Lower body of an indoor drawing toy; 30,000 a year. Datum: centre line, table z0; mm.
- Shell: Ø125, 2.2 thick, seam z57.
- Slot frame: 20 high about the seam, ends rounded about x2, open to +x.
- Three legs from above: Ø6.4 tips end at z60, R45 at 130/180/230°; 2.6 screws from below; 100 N slap.
- Mechanism plate: underside z5.4, screws (±27,−9), (±14,−27), Ø3.2 locating holes (±16,−7).
- Rocking drum, z42–50: R52 toward +x, R37 toward −x; catch it within 1.5 in falls.
- Cell 18.4–19 × 68–70 along x from −28, axis y18 z13.5; 2 mm foam below and at both ends; strap screws (6.5,3.8), (6.5,32.2) at z13.5.
- Port board: underside z26, screws (−17.5,31), (−2,45.5). Wall openings at +y, (x,z): USB-C grip 12.35×6.5 (−1,29.2), 2 mm slider (−15.5,30), lamp (−8.6,35.2), Ø11 knob (13,34.1).
- Four feet Ø10×1.5, R45 at 20/110/200/290°.

So many fixed points in one bowl call for a moulding. I choose ABS, which is tough in falls, with a floor of 1.9 mm and 2.2 mm at the seam. A lip 1 mm thick and 2 mm high keeps the shell from shifting sideways or toward +x. The slot leaves it only round the closed side, so toward −x the shell is held by the legs, which are fixed to it, in their sockets.

The three leg posts are hollow from below, so the screws go up inside them and the walls stay thin. If one post took the whole slap, 100 N / 34 mm² would be 3 MPa. Each post ends in a socket 1.5 mm deep that centres its leg.

Three upright ribs stand about 1.2 mm from the drum, two under the slot and one through the middle post, and catch it in a fall. The cell lies on its foam, kept in line by two saddles, between end walls 1.6 mm thick, each backed by two gussets against the cell's push.

All holes at the back face +y, so one slide forms them. The USB opening is 12.8 x 7 mm. The feet sit in shallow recesses.

The part in CadQuery (millimetres):

```python
"""Base."""

import math
import cadquery as cq

WALL = 2.0
RIB = 1.4
DRAFT = 1.0
DEEP_DRAFT = 0.6  # long posts, bores and ribs
SHALLOW = 3.0  # faces up to this depth need no draft
LEAD_IN, ROOT_R = 0.4, 0.6
BOSS_D, PILOT_D, CLEAR_D = 5.5, 2.1, 2.9  # for 2.6 tapping screws
WELL_D, PILOT_DEPTH, POST_CORE_D = 5.8, 8.0, 2.8
BOARD_T = 1.6
SEAM_R, SEAM_Z, SEAM_WALL = 62.5, 57.0, 2.2
LIP_T = 1.0
LIP_H = 2.0
SOLE_R, SOLE_Z, FLOOR_Z = 54.0, 1.0, 2.9
BELLY_R, BELLY_Z = 61.6, 38.0
SLOT_END_X = 2.0
BEZEL_HALF = 10.0
BEZEL_DRAFT = 0.55
BEZEL_PLAY = 0.1
POST_R, POST_ANGLES, POST_D, POST_Z = 45, (130, 180, 230), 8.8, 60.0  # where the body is screwed shut
FOOT_R, FOOT_ANGLES, FOOT_D, FOOT_T = 45, (20, 110, 200, 290), 10, 1.5
BUMPER_GAP, BUMPER_T, BUMPER_Y, BUMPER_Z = 1.2, 2.1, 5.0, 45.0  # ribs that catch the drum in a fall
DRUM_R = 52.0
DRUM_BACK_R = 37.0
CHASSIS_Z = 5.4
CHASSIS_SCREWS, CHASSIS_PEGS = ((-27, -9), (27, -9), (-14, -27), (14, -27)), ((-16, -7), (16, -7))
CELL_D, CELL_L, CELL_X, CELL_Y, CELL_Z = 18.6, 69.0, -28.0, 18.0, 13.5
BAY_D, BAY_END_GAP, BAY_WALL, BAY_WALL_Z, BAY_GUSSET = 19.4, 1.4, 1.6, 17.5, 9.0  # takes protected 18650 packs of 18.4 to 19 x 68 to 70
PAD_SIZE = (12.0, 10.0, 2.0)
COVER_SCREW = 14.2
PORT_Z = 26.0
PORT_R = 57.5
PORT_HOLES = ((-17.5, 31), (-2, 45.5))
USB_AT, SWITCH_AT, VOLUME_AT = (-1, 54.6), (-15.5, 50.8), (13, 48)
LAMP_X = -8.6
USB_AXIS, SWITCH_AXIS, VOLUME_AXIS, LAMP_AXIS, SWITCH_TRAVEL = 1.6, 2.4, 6.5, 7.6, 2.0  # heights over the board
USB_OPENING = (12.8, 7.0, 0.6)  # USB Type-C: the grip of a plug is 12.35 x 6.5 at most
VOLUME_KNOB_D = 11.0
LEG_TIP_D = 6.4
LEG_SOCKET = 1.5


def lean(height, angle=DRAFT):
    """What a drafted face gains over that height."""
    return abs(height) * math.tan(math.radians(angle))


def ring_of(r, angles):
    return [(r * math.cos(math.radians(a)), r * math.sin(math.radians(a))) for a in angles]


POSTS, FEET = ring_of(POST_R, POST_ANGLES), ring_of(FOOT_R, FOOT_ANGLES)
COVER_X, BAY_Z = CELL_X + CELL_L / 2, CELL_Z - (BAY_D - CELL_D) / 2
BAY_ENDS = ((CELL_X - BAY_END_GAP, -1), (CELL_X + CELL_L + BAY_END_GAP, 1))
COVER_SCREWS = [(COVER_X, CELL_Y + s * COVER_SCREW) for s in (-1, 1)]
PORT_TOP = PORT_Z + BOARD_T


def turned(points, places=((0, 0),)):
    """Revolves an (r, z) outline about the upright through each place."""
    shape = cq.Workplane("XZ").polyline(points).close().revolve(360, (0, 0, 0), (0, 1, 0)).val()
    return cq.Workplane("XY").pushPoints(places).eachpoint(lambda loc: shape.moved(loc))


def pillars(places, d, root, tip, draft=DEEP_DRAFT):
    """Upright posts or cored holes, d across at the height tip and wider toward root."""
    return turned([(0, root), (d / 2 + lean(tip - root, draft), root), (d / 2, tip), (0, tip)], places)


def holes(places, d, mouth, floor, lead_in=LEAD_IN):
    """Cored holes with a chamfered mouth. Deep ones have draft, and are d across at the depth SHALLOW."""
    depth, way = abs(floor - mouth), math.copysign(1, floor - mouth)
    slope = lean(1, DEEP_DRAFT) if depth > SHALLOW else 0
    wide, narrow = d / 2 + slope * (SHALLOW - lead_in), d / 2 - slope * (depth - SHALLOW)
    edge = [(wide + lead_in, mouth), (wide, mouth + way * lead_in)] if lead_in else [(wide, mouth)]
    return turned([(0, mouth), *edge, (narrow, floor), (0, floor)], places)


def block(x0, x1, y0, y1, root, tip, draft=DEEP_DRAFT):
    """An upright rib or pocket, of that plan at the height root and narrower toward tip."""
    return (
        cq.Workplane("XY", origin=((x0 + x1) / 2, (y0 + y1) / 2, root))
        .rect(abs(x1 - x0), abs(y1 - y0))
        .extrude(tip - root, taper=draft)
    )


def bowl(seam_wall=0.0, wall=0.0):
    """The solid form of the base, or the room that lies so far inside it."""
    top, belly, sole = (SEAM_R - seam_wall, SEAM_Z), (BELLY_R - wall, BELLY_Z), (SOLE_R - wall * 0.7, SOLE_Z + wall)
    section = (
        cq.Workplane("XZ")
        .moveTo(*top)
        .lineTo(*belly)
        .tangentArcPoint(sole, relative=False)
        .lineTo(0, sole[1])
        .lineTo(0, SEAM_Z)
        .close()
    )
    corner = section.vertices(cq.selectors.NearestToPointSelector((sole[0], 0, sole[1]))).vals()
    rounded = section.val().fillet2D(1.0, corner)
    return cq.Workplane("XZ").add(rounded).toPending().revolve(360, (0, 0, 0), (0, 1, 0))


def slot_form(half, draft):
    """The slot right through the body: round at its end, about half high on each side of the seam, and opening toward +x by draft."""
    slope, far = math.tan(math.radians(draft)), SEAM_R + 60
    near = half - slope * SEAM_R / 2
    return (
        cq.Workplane("XZ", origin=(SLOT_END_X, 0, 0))
        .moveTo(0, SEAM_Z + near)
        .lineTo(far, SEAM_Z + near + slope * far)
        .lineTo(far, SEAM_Z - near - slope * far)
        .lineTo(0, SEAM_Z - near)
        .threePointArc((-near, SEAM_Z), (0, SEAM_Z + near))
        .close()
        .extrude(far, both=True)
    )


def port_opening(x, z):
    """A workplane inside the wall, centred on an opening."""
    return cq.Workplane("XZ", origin=(x, PORT_R - 6, z))


inside, sunk = SEAM_R - SEAM_WALL, FLOOR_Z - 1

# Bumpers for the drum: one through the middle post, two under the slot
back = lean(BUMPER_Z - sunk, DEEP_DRAFT) - BUMPER_GAP
ribs = block(-SEAM_R - 2, back - DRUM_BACK_R, -BUMPER_T / 2, BUMPER_T / 2, sunk, BUMPER_Z + 2)
for y in (-BUMPER_Y, BUMPER_Y):
    ribs = ribs.union(block(DRUM_R - back - 0.2, SEAM_R + 2, y - BUMPER_T / 2, y + BUMPER_T / 2, sunk, BUMPER_Z))

# End walls of the cell's bay, each with two gussets
for x, way in BAY_ENDS:
    ribs = ribs.union(
        block(x - way * 0.1, x + way * BAY_WALL, CELL_Y - PAD_SIZE[0] / 2 - 0.3, CELL_Y + PAD_SIZE[0] / 2 + 0.3, sunk, BAY_WALL_Z)
    )
    for y in (CELL_Y - 4, CELL_Y + 4):
        gusset = (
            cq.Workplane("XZ", origin=(0, y, 0))
            .polyline([(x + way, sunk), (x + way * (BAY_WALL + BAY_GUSSET + 1), sunk), (x + way, BAY_WALL_Z - 0.5)])
            .close()
            .extrude(RIB, both=True)
            .intersect(block(-SEAM_R, SEAM_R, y - RIB / 2 - 0.1, y + RIB / 2 + 0.1, sunk, BAY_WALL_Z))
        )
        ribs = ribs.union(gusset)
ribs = ribs.intersect(bowl(1.0, 1.0))

base = bowl().cut(bowl(SEAM_WALL, FLOOR_Z - SOLE_Z)).union(ribs)

# Lip of the lap joint, and the notch for the bezel
base = base.union(
    turned([(inside, SEAM_Z), (inside + LIP_T, SEAM_Z), (inside + LIP_T - 0.1, SEAM_Z + LIP_H), (inside + 0.04, SEAM_Z + LIP_H)])
).cut(slot_form(BEZEL_HALF + BEZEL_PLAY, -BEZEL_DRAFT))

# Hollow posts with a socket for each leg of the head frame; the screws go up their wells
base = (
    base.union(pillars(POSTS, POST_D, sunk, POST_Z + LEG_SOCKET))
    .cut(pillars(POSTS, WELL_D, SOLE_Z, POST_Z - WALL))
    .cut(holes(POSTS, LEG_TIP_D + 0.2, POST_Z + LEG_SOCKET, POST_Z, 0.3))
    .cut(holes(POSTS, CLEAR_D, POST_Z, POST_Z - WALL, 0))
)

# Seats and pegs for the chassis
base = (
    base.union(pillars(CHASSIS_SCREWS, WELL_D + 2 * RIB + 0.4, sunk, CHASSIS_Z, DRAFT))
    .cut(pillars(CHASSIS_SCREWS, WELL_D, SOLE_Z, CHASSIS_Z - 1.6, DRAFT))
    .cut(holes(CHASSIS_SCREWS, CLEAR_D, CHASSIS_Z, SOLE_Z, 0))
    .union(
        turned(
            [(0, sunk), (1.55, sunk), (1.45, CHASSIS_Z + WALL), (1.0, CHASSIS_Z + WALL + 1), (0, CHASSIS_Z + WALL + 1)],
            CHASSIS_PEGS,
        )
    )
)

# Saddles for the cell, and bosses for its cover
for x in (COVER_X - CELL_L / 4, COVER_X + CELL_L / 4):
    base = base.union(
        block(x - RIB / 2, x + RIB / 2, CELL_Y - COVER_SCREW + 2, CELL_Y + COVER_SCREW - 2, sunk, CELL_Z - 3)
    )
base = (
    base.cut(cq.Workplane("YZ", origin=(CELL_X, CELL_Y, BAY_Z)).circle(BAY_D / 2).extrude(CELL_L))
    .union(pillars(COVER_SCREWS, BOSS_D, sunk, CELL_Z))
    .cut(holes(COVER_SCREWS, PILOT_D, CELL_Z, FLOOR_Z))
)

# Posts and openings for the port board
base = (
    base.union(pillars(PORT_HOLES, BOSS_D, sunk, PORT_Z))
    .cut(holes(PORT_HOLES, PILOT_D, PORT_Z, PORT_Z - PILOT_DEPTH))
    .cut(pillars(PORT_HOLES, POST_CORE_D, SOLE_Z, PORT_Z - PILOT_DEPTH - 1.2))
)
usb_width, usb_height, usb_r = USB_OPENING
base = (
    base.cut(port_opening(USB_AT[0], PORT_TOP + USB_AXIS).rect(usb_width, usb_height).extrude(-15).edges("|Y").fillet(usb_r))
    .cut(port_opening(SWITCH_AT[0], PORT_TOP + SWITCH_AXIS).rect(SWITCH_TRAVEL + 3.0, 3.0).extrude(-15).edges("|Y").fillet(0.5))
    .cut(port_opening(LAMP_X, PORT_TOP + LAMP_AXIS).circle(1.0).extrude(-15))
    .cut(port_opening(VOLUME_AT[0], PORT_TOP + VOLUME_AXIS).circle(VOLUME_KNOB_D / 2 + 0.3).extrude(-15))
)

# Recesses for the feet
base = base.cut(holes(FEET, FOOT_D + 0.6, SOLE_Z, FOOT_T, 0))

# Rounds the roots of the posts and ribs that stand free on the floor
floors = base.faces("|Z").filter(lambda f: abs(f.Center().z - FLOOR_Z) < 0.01).vals()
roots = [edge for floor in floors for wire in floor.innerWires() for edge in wire.Edges()]
base = base.newObject(roots).fillet(ROOT_R)

result = base
```
